Each side of a carton clamp needs a plate that reaches down from the guide rods and presses a rubber pad on the carton. From the midpoint between the rods: it is fixed by M8 screws at x = ±60, z = ±18. The rods pass beside it at x = ±115, in bushes 32 mm across that must stay clear. The pad, 290 × 150 mm, is centred at z = −232 and presses with 633 N. On one side of the carton, two M18 × 1 sensors look through at x = ±68, z = −322. On that side a beam also crosses above the plate, with its underside at z = 32. An edge guard with M5 screws at x = ±118, z = −362 wraps the lower edge at z = −400. The next clamp is 340 mm away, middle to middle. 1,200 a year.

The plate is a cantilever, and bending decides its thickness. At the lower screws the moment is 633 × 214 = 135 N m, on about 156 mm of metal between edges and holes. In 12 mm 6061-T6 that is 36 MPa, and the pad moves out about 0.7 mm. An 8 mm plate would give more than 2 mm, and the carton would sit at a slant.

The lower part is 325 mm wide, which leaves 15 mm to the next clamp. The top narrows to 172 mm so that rods and bushes stay clear of it, and sloping shoulders join the two. Two slots of 56 × 12 mm lie at z = −70.

The laser cuts outline and slots. Screw holes and threads, including both M18 × 1 for the sensors, are made in a jig. Rims get a 0.5 mm chamfer before anodising, because hands and cartons touch them.

The model, in CadQuery:

```python
"""Jaw plate, drawn lying flat: the z of the text above runs along y here, and the face toward the carton is z = 0."""

import math
import cadquery as cq

EDGE = 0.5  # chamfer on turned edges and on the rims of plates
CLEARANCE = {8: 9}
JAW_W, JAW_T, JAW_BOTTOM, JAW_SCREWS = 325, 12, -400, [(x, z) for x in (-60, 60) for z in (-18, 18)]  # z from the rods
SENSORS, LIP_SCREWS = [(x, -322) for x in (-68, 68)], [(x, -362) for x in (-118, 118)]
JAW_SLOT, JAW_SLOTS = (56, 12, 5), [(x, -70) for x in (-95, 95)]
JAW_TOP, JAW_SHOULDER = 30, -22

# the sloping flank touches two corner arcs of radius 6, at this offset from their centres
slope = math.hypot(30, 38)
dx, dy = 6 * 38 / slope, 6 * 30 / slope

outline = (
    cq.Workplane("XY")
    .moveTo(0, JAW_BOTTOM)
    .lineTo(JAW_W / 2 - 4, JAW_BOTTOM)
    .tangentArcPoint((JAW_W / 2, JAW_BOTTOM + 4), relative=False)
    .lineTo(JAW_W / 2, JAW_SHOULDER - 44)
    .tangentArcPoint((JAW_W / 2 - 6 + dx, JAW_SHOULDER - 44 + dy), relative=False)
    .lineTo(JAW_W / 2 - 36 + dx, JAW_SHOULDER - 6 + dy)
    .tangentArcPoint((JAW_W / 2 - 36, JAW_SHOULDER), relative=False)
    .lineTo(94, JAW_SHOULDER)
    .tangentArcPoint((86, JAW_SHOULDER + 8), relative=False)
    .lineTo(86, JAW_TOP - 6)
    .tangentArcPoint((80, JAW_TOP), relative=False)
    .lineTo(0, JAW_TOP)
    .mirrorY()
)

slots = (
    cq.Workplane("XY")
    .pushPoints(JAW_SLOTS)
    .rect(*JAW_SLOT[:2])
    .extrude(JAW_T)
    .edges("|Z")
    .fillet(JAW_SLOT[2])
)

result = (
    outline.extrude(JAW_T)
    .cut(slots)
    .faces("<Z or >Z")
    .edges()
    .chamfer(EDGE)
    .faces(">Z")
    .workplane(origin=(0, 0, JAW_T))
    .pushPoints(LIP_SCREWS)
    .hole(5)
    .pushPoints(SENSORS)
    .hole(18)
    .pushPoints(JAW_SCREWS)
    .hole(CLEARANCE[8])
)
```
